In a robot joint's drive this part joins motor, gear and link; the datum is its seat on the link's ledge, where it enters a 100 mm bore behind and has a 150 mm mouth in front. It holds an 85 mm stator from 1 mm ahead to 29.5 mm behind, and a rear cover with an 85 mm spigot and three M3 screws; on the axis sit a 25 x 37 x 7 bearing from 1 mm ahead and a 25 x 32 x 4 shaft seal in front of it. The gear's fixed ring, 142 mm across, bears 14 mm ahead, while its cup, ring and generator reach back to 4.5 mm within a 100 mm circle; M5 screws on a 132 mm circle come from the front in some joints and from behind in others, and a braked stop passes 460 N m. The part must be clocked in the link, and 200 are needed a year.

Stator, bearing and gear must share one axis, so their seats belong in one piece turned with few clampings. 6061-T6 machines well and carries the motor's heat to the link.

The body is 99.88 mm across, a loose fit in the link's bore, and 32 mm long. Its 85.04 mm bore takes the glued stator and the cover's spigot, and leaves a 7.4 mm wall for the three M3 threads. In front, the flange is 146 mm wide and 14 mm thick, with a 5 mm high collar bored to 142.02 mm that centres the gear's ring.

The gear reaches back into the flange. A trough down to 3.5 mm clears it by 1 mm and leaves a nose, 43 mm across, that holds bearing and seal inside the generator. This makes the drive shorter.

Sixteen 5.5 mm holes serve both directions of the M5 screws, so one part fits both kinds of joint. Two M3 threads hold gear and motor together for handling, and a 3 mm pin clocks the housing.

The part in CadQuery (millimetres):

```python
"""Motor housing 32. The trough round its nose keeps it clear of all that flexes or turns in the gear."""

import cadquery as cq

RIM_FIT = 0.12
BOND = 0.04
GEAR_FIT = 0.02  # play of the pilots that centre gear, bearings, brake and encoder
LEAD_IN = 0.5
PITCH = {3: 0.5}
CLEARANCE = {5: 5.5}
BEARINGS = {"6805": (25, 28.8, 37, 7)}  # bore, inner ring, outside, width

# z runs from the link's ledge toward the output.
screw = 5
gear_d = 142
gear_circle = 132
gear_screws = 8
flange_t = 14
collar_t = 2
spline_t = 5
spline_d = 100
body_d = 100
body_l = 32
stator_d = 85
stator_z = 1  # its front end
front_bearing_z = 1
nose_d = 43
seal = (32, 4)
shield_screw = 3

TROUGH_Z = 3.5
CLOCK_PIN = 3
CLOCK_PIN_L = 8
CLOCK_PIN_OUT = 3

journal, _, bearing_d, bearing_w = BEARINGS["6805"]
housing_d = gear_d + 2 * collar_t
race_z = flange_t + spline_t
seal_z = front_bearing_z + bearing_w + 0.5
shield_circle = (body_d + stator_d) / 2
spare_angle = 90 / gear_screws  # clear of all gear screws

body = (body_d - RIM_FIT) / 2
housing_outside = [
    (body - LEAD_IN, -body_l),
    (body, LEAD_IN - body_l),
    (body, 0),
    (housing_d / 2, 0),
    (housing_d / 2, race_z),
]

# From the front: it centres the gear's rigid ring.
pilot = (gear_d + GEAR_FIT) / 2
housing_collar = [(pilot + LEAD_IN, race_z), (pilot, race_z - LEAD_IN), (pilot, flange_t)]

# From the rear: seats of stator, front bearing and shaft seal.
stator = (stator_d + BOND) / 2
seat = (bearing_d + GEAR_FIT) / 2
shoulder = front_bearing_z + bearing_w
housing_inside = [
    (stator + LEAD_IN, -body_l),
    (stator, LEAD_IN - body_l),
    (stator, stator_z),
    (seat + 0.3, stator_z),
    (seat, stator_z + 0.3),
    (seat, shoulder),
    (seal[0] / 2, shoulder),
    (seal[0] / 2, seal_z + seal[1]),
    (journal / 2 + 1, seal_z + seal[1]),
    (journal / 2 + 1, flange_t),
]

housing = (
    cq.Workplane("XZ")
    .polyline(housing_outside + housing_collar + housing_inside[::-1])
    .close()
    .revolve(360, (0, 0, 0), (0, 1, 0))
)

trough = (
    cq.Workplane("XY", origin=(0, 0, TROUGH_Z))
    .circle(spline_d / 2 + 0.5)
    .circle(nose_d / 2)
    .extrude(flange_t)
)
housing = housing.cut(trough)

# The largest size has a second set of holes, for joints whose screws come from behind.
flange_holes = (
    cq.Workplane("XY")
    .polarArray(gear_circle / 2, 0, 360, 2 * gear_screws)
    .circle(CLEARANCE[screw] / 2)
    .extrude(flange_t)
)

# Two M3 screws hold bearing and gear in the housing, so that the drive is handled and tested as one unit.
unit_screws = (
    cq.Workplane("XY")
    .polarArray(gear_circle / 2, spare_angle, 360, 2)
    .circle(3 / 2)
    .extrude(flange_t)
)

shield_places = cq.Workplane("XY", origin=(0, 0, -body_l)).polarArray(shield_circle / 2, 0, 360, 3)
shield_threads = shield_places.circle(shield_screw / 2).extrude(7)
shield_cores = (
    shield_places
    .circle((shield_screw - PITCH[shield_screw]) / 2)
    .extrude(7 + 3 * PITCH[shield_screw], combine=False)
)

housing_pin = (
    cq.Workplane("XY")
    .polarArray(gear_circle / 2, 90 + spare_angle, 360, 1)
    .circle(CLOCK_PIN / 2)
    .extrude(CLOCK_PIN_L - CLOCK_PIN_OUT)
)

housing = (
    housing
    .cut(flange_holes)
    .cut(unit_screws)
    .cut(shield_threads)
    .cut(shield_cores)
    .cut(housing_pin)
)

result = housing
```
